A toy's gearmotor needs its slowest compound gear. It runs greased on a fixed 1 mm steel pin at about 420 rpm, in both directions. Heights below start at the case boss on which it stands.

Driver: an 11-tooth nylon pinion, profile shift +0.3, 5.7 mm away, teeth from 5.75 to 7.3 mm. Our gear turns 27/11 slower than it.

Driven: a 38-tooth nylon wheel, shift −0.3, 7.35 mm away, from 0 to 4 mm. It turns 38/11 slower than our gear. It carries a drum 10.4 mm across up to 5.5 mm; from 5.8 mm up, its shaft is 5.8 mm across.

All teeth are module 0.3, 20 degrees. On our pin, another gear's hub comes down to 7.1 mm. A clutch limits the driven wheel to 55 mN·m.

We need 20,000 a year.

Both mates are nylon, so this gear is acetal: unlike plastics run better together. Module 0.3 teeth in this number call for a precision injection mould.

The ratios and distances give a 27-tooth wheel and an 11-tooth pinion. The wheel would hit the drum if it sat lower, so it lies from 5.7 to 6.9 mm, and the pinion hangs 5.7 mm below it. The wheel's tips then pass the output shaft with 0.13 mm to spare, and the pinion's pass the drum with 0.11 mm.

The pinion is shifted by +0.3 for a stronger root. At 55 mN·m it carries 55 / 5.7 = 9.6 N over 3.85 mm of face, about 29 MPa.

A thrust boss 2.4 mm across and 0.15 mm high ends the pinion, so the teeth never rub on the case. The bore is 1.06 mm. The wheel's web is sunk by 0.4 mm, which keeps the gate's stub below the face on which the next hub runs.

The model, in FreeCAD:

```python
"""Last gear. The origin is on the wheel's underside, 5.7 mm above the case boss; the pinion hangs below it."""

import math
import FreeCAD as App
import Part
from FreeCAD import Vector

GATE_DEPTH = 0.4
MODULE, SHIFT, BACKLASH, LONG_TOOTH = 0.3, 0.3, 0.06, 0.2  # the wheels' teeth are 0.2 module longer: contact ratio over 1.25 with all play taken up
PINION_TEETH = 11
WHEEL_TEETH = 27
WHEEL_T = 1.2
LAST_PINION_T = 5.7
GEAR_BORE = 1.06
THRUST_D, THRUST_H, WEB_D = 2.4, 0.15, 5.6  # the gear stands with its thrust boss on the case boss, and its gate lies in the sunken web


def polar(radius, angle, z=0):
    return Vector(radius * math.cos(math.radians(angle)), radius * math.sin(math.radians(angle)), z)


def spur_outline(teeth, shift, z=0):
    """Involute teeth of 20 degrees, the first on the x axis. Wheels, which are shifted in, have long tips, and pinions deep roots."""
    pitch, angle = MODULE * teeth / 2, math.radians(20)
    base, tip, root = pitch * math.cos(angle), pitch + MODULE * (1 + shift + LONG_TOOTH * (shift < 0)), pitch - MODULE * (1.25 - shift + LONG_TOOTH * (shift > 0))
    thickness = MODULE * (math.pi / 2 + 2 * shift * math.tan(angle)) - BACKLASH / 2
    involute = lambda a: math.tan(a) - a
    half = lambda r: math.degrees(thickness / (2 * pitch) + involute(angle) - involute(math.acos(min(base / r, 1))))
    radii, step = (root, base, (base + tip) / 2, tip), 360 / teeth
    edges = []
    for k in range(teeth):
        rising, falling = ([polar(r, k * step + side * half(r), z) for r in radii] for side in (-1, 1))
        edges.append(Part.Arc(*rising[1:]).toShape())
        edges.append(Part.makeLine(rising[-1], falling[-1]))
        edges.append(Part.Arc(*falling[:0:-1]).toShape())
        gap = [falling[1], falling[0]] + [polar(r, (k + 1) * step - half(r), z) for r in (root, base)]
        edges.extend(Part.makePolygon(gap).Edges)
    return Part.Face(Part.Wire(edges))


teeth = WHEEL_TEETH
pinion_length = LAST_PINION_T

wheel = spur_outline(teeth, -SHIFT).extrude(Vector(0, 0, WHEEL_T))
pinion = spur_outline(PINION_TEETH, SHIFT, THRUST_H - pinion_length).extrude(Vector(0, 0, pinion_length - THRUST_H))
boss = Part.makeCylinder(THRUST_D / 2, pinion_length, Vector(0, 0, -pinion_length))
gear = wheel.fuse(pinion).fuse(boss).removeSplitter()

web_floor = Vector(0, 0, WHEEL_T - GATE_DEPTH)
web = Part.makeCylinder(WEB_D / 2, GATE_DEPTH, web_floor).cut(Part.makeCylinder(THRUST_D / 2, GATE_DEPTH, web_floor))
bore = Part.makeCylinder(GEAR_BORE / 2, pinion_length + WHEEL_T, Vector(0, 0, -pinion_length))
gear = gear.cut(web).cut(bore)

result = gear.removeSplitter()
Part.show(result)
```
